When an exoskeleton's shank is drawn out long, its inner bar tries to pry away from the outer link. This part holds the two together and still lets the bar slide. All heights are from the link's flat rib, toward the wearer's leg.
- The rib has an M4 thread on the part's axis.
- The bar slides on the rib. It is 4 mm thick here, with a slot 9.0 mm wide along its length.
- Beyond the bar's 4 mm lies a recess 22 wide and 7 deep; nothing may stand out of it.
- The slot's lower end must meet this part at the shortest setting, as the travel's stop. That end is round; the recess runs 6.5 mm past it and has corners of radius 6.5.
- Prying force: up to 1.3 kN away from the rib.
- The fitter must not have to adjust the sliding play.
- Sixty are needed a year.

Play that needs no adjustment must be built into the part. A boss stands on the rib and is screwed down hard. It is 4.1 mm tall where the bar is 4.0, so 0.1 mm of play remains however tight the screw is.

The boss is 12 × 8.8 with round ends: it fits the slot with 0.2 of side play, cannot turn, and meets the slot's end squarely as the stop. A flange 24 × 21 and 3.4 thick reaches over the bar on both sides. Each side takes 650 N at about 3 mm from the boss, or some 44 MPa. The M4 screw sees 1,300 / 8.8 = 148 MPa. Its head is countersunk, so all of it stays inside the recess.

C45 steel bears the sliding edge in this small size. One set-up on the mill makes boss, flange and hole; the back is faced and countersunk in soft jaws, and the block is blackened.

The part in FreeCAD (millimetres):

```python
"""Guide block. Screwed tight against the rib, it keeps the ankle bar in its track.

The rib's face lies at z = -3 and the wearer's leg toward -z; x runs along the bar's slot.
"""

import math
import FreeCAD as App
import Part
from FreeCAD import Vector

CLEAR = {3: 3.4, 4: 4.5, 5: 5.5, 6: 6.6, 8: 9.0}
SINK = 2.24  # ISO 10642 head, in diameters
PLAY = 0.1
RIB_DEPTH = 3
NUT_BOSS = (12, 8.8)
NUT_FLANGE = (24, 21)
NUT_BOTTOM = -10.5
NUT_SHOULDER = -7
CENTRE = [(0, 0)]


def slot(x0, x1, width, z0, z1):
    """Round-ended, x0 to x1 overall."""
    r = width / 2
    a, b = x0 + r, x1 - r
    wire = Part.Wire([
        Part.LineSegment(Vector(a, -r, z0), Vector(b, -r, z0)).toShape(),
        Part.Arc(Vector(b, -r, z0), Vector(x1, 0, z0), Vector(b, r, z0)).toShape(),
        Part.LineSegment(Vector(b, r, z0), Vector(a, r, z0)).toShape(),
        Part.Arc(Vector(a, r, z0), Vector(x0, 0, z0), Vector(a, -r, z0)).toShape(),
    ])
    return Part.Face(wire).extrude(Vector(0, 0, z1 - z0))


def bore(spots, d, z0, z1):
    return [Part.makeCylinder(d / 2, abs(z1 - z0), Vector(x, y, min(z0, z1))) for x, y in spots]


def sink(spots, d, z, way, depth):
    """A 90 degree mouth on holes of d in the face at z, which looks along way."""
    return [Part.makeCone(d / 2 + depth, d / 2, depth, Vector(x, y, z), Vector(0, 0, -way))
            for x, y in spots]


def countersunk(spots, m, z, far):
    """Clearance holes from z to far, for ISO 10642 heads flush at z."""
    way = math.copysign(1, z - far)
    return bore(spots, CLEAR[m], z, far) + sink(spots, CLEAR[m], z, way, (SINK * m - CLEAR[m]) / 2)


def centred(size, r, z0, z1):
    box = Part.makeBox(size[0], size[1], z1 - z0, Vector(-size[0] / 2, -size[1] / 2, z0))
    corners = [e for e in box.Edges if e.BoundBox.ZLength > (z1 - z0) / 2]
    return box.makeFillet(r, corners)


def t_block(flange, flange_z, boss_z):
    base = centred(flange, 6, *flange_z)
    boss = slot(-NUT_BOSS[0] / 2, NUT_BOSS[0] / 2, NUT_BOSS[1], *boss_z)
    return base.fuse(boss).removeSplitter()


block = t_block(NUT_FLANGE, (NUT_BOTTOM, NUT_SHOULDER - PLAY), (NUT_SHOULDER - PLAY, -RIB_DEPTH))
for tool in countersunk(CENTRE, 4, NUT_BOTTOM, -RIB_DEPTH):
    block = block.cut(tool)

result = block.removeSplitter()
Part.show(result)
```
